Operators swing a console about on its arm all day, usually with gloves on. Give them a bar to hold, under the main housing.

The housing is 605 mm wide. Two round posts, 16 mm across with an 8 mm bore, come straight down from it, 220 mm apart. Your bar runs level beneath them, along the housing, and is held against their lower ends. It should offer a hand's width beyond each post, so that one can pull from either end, and must not stick out past the housing.

Take 300 N at the very end of the bar, in any direction. It should match the console's anodised aluminium. 20 a year.

For a gloved hand, 22 mm round is a comfortable grip. The bar is 490 mm long, so 135 mm stands out beyond each post, enough for a hand, and it stays well inside the housing's 605 mm.

Two 6.6 mm holes straight across, 220 mm apart, take M6 screws up through the posts. They are also the weak points. A 300 N push up or down at the end gives 300 × 0.135 = 40 N m at the hole. The section there, drilled and milled flat above and below, has a modulus of about 550 mm³, so the stress is 73 MPa. 6061-T6 yields at more than three times that.

On a plain round bar the posts' square ends would touch only the crest and stand 3.5 mm clear at their sides, the 10 mm screw heads 1.2 mm, so a sideways pull would rock the bar and work the screws loose. So it has flats 2 mm deep and 20 mm long, above and below, at each hole. They come out 12.6 mm wide and cost no strength: without them the modulus would be about 513 mm³ and the stress 79 MPa. The posts and screws stay as they are, but the console's designer is asked to set the bar 2 mm higher, to meet the posts, and its screws 4 mm higher. The bar's ends are just where a hand pulls, so their edges are rounded by 2 mm.

A tube would be lighter, but the screws would crush it without inserts. The whole bar weighs only half a kilogram, so solid round it is: sawn to length, milled flat at the holes, drilled, rounded at the ends and anodised with the console.

CAD program (CadQuery, mm):

```python
"""Grab bar. It lies along z, with y up; z = 0 is 7 mm beyond one end of the housing, which runs from -612 to -7."""

import cadquery as cq

CLEAR = {3: 3.4, 4: 4.5, 5: 5.5, 6: 6.6, 8: 9, 10: 11, 12: 13.5, 16: 17.5, 20: 22}  # ISO 273, medium

GRAB_X = (-575, -85)
GRAB_D = 22
GRAB_POSTS = (-440, -220)
GRAB_FLAT = (20, 2)  # long, deep; the posts and the screws' heads sit on them
GRAB_ROUND = 2  # on the ends' edges, where a hand pulls

bar = (
    cq.Workplane("XY", origin=(0, 0, GRAB_X[0]))
    .circle(GRAB_D / 2)
    .extrude(GRAB_X[1] - GRAB_X[0])
    .edges("%CIRCLE")
    .fillet(GRAB_ROUND)
)

# flats above and below
flats = (
    cq.Workplane("XY")
    .pushPoints([(0, y, z) for z in GRAB_POSTS for y in (-GRAB_D / 2, GRAB_D / 2)])
    .box(GRAB_D, 2 * GRAB_FLAT[1], GRAB_FLAT[0])
)

holes = (
    cq.Workplane("XZ")
    .pushPoints([(0, z) for z in GRAB_POSTS])
    .circle(CLEAR[6] / 2)
    .extrude(GRAB_D / 2, both=True)
)

result = bar.cut(flats).cut(holes)
```
